- Cross bar under the mesh of a smoker's front shelf; it keeps the mesh from sagging between the long sides.
- The shelf frame is mild steel flat bar, 6 mm thick and 15 mm high, with 274 mm clear between its long sides.
- Mesh 3 mm thick lies on the frame's top edge and should rest on the bars too.
- Four bars per shelf, at 150 and 450 mm either side of the middle. The shelf's support plates begin 455 mm from the middle and rise 10 mm above the frame's lower edge, so the outer bars must stay clear of them.
- Worst case: 20 kg set down on one bar's middle.
- Outdoors, greasy, scrubbed often.
- 1,200 a year.

With 200 N at mid-span and the ends taken as free, the bending moment is 200 x 274 / 4 = 13,700 Nmm. A 6 x 15 mm flat on edge has a section modulus of 225 mm³, so it sees 61 MPa, against a yield of 235 for S235.

A thinner flat would also carry that. I keep 6 x 15 because it is the frame's own stock: one bar size to buy, equal thicknesses at the welds, and a top edge level with the frame so that the mesh touches both. At 6 mm thick, the outer bars stay 2 mm clear of the support plates.

The bar is sawn square to 274 mm and welded between the long sides. The two outer bars are welded only on the face toward the shelf's middle: a 3 mm bead on the other face has no room in the 2 mm beside the support plate. It has no holes or bends, and it is painted black with the finished shelf.

CAD program (OpenSCAD, mm):

```openscad
// Table bar.

$fn = 96;

FRAME_T = 6;
FRAME_H = 15;
TABLE_Y = [320, 606];

TABLE_W = TABLE_Y[1] - TABLE_Y[0];
TABLE_BAR_L = TABLE_W - 2 * FRAME_T;

translate([-FRAME_T / 2, -FRAME_H / 2, 0])
    cube([FRAME_T, FRAME_H, TABLE_BAR_L]);
```
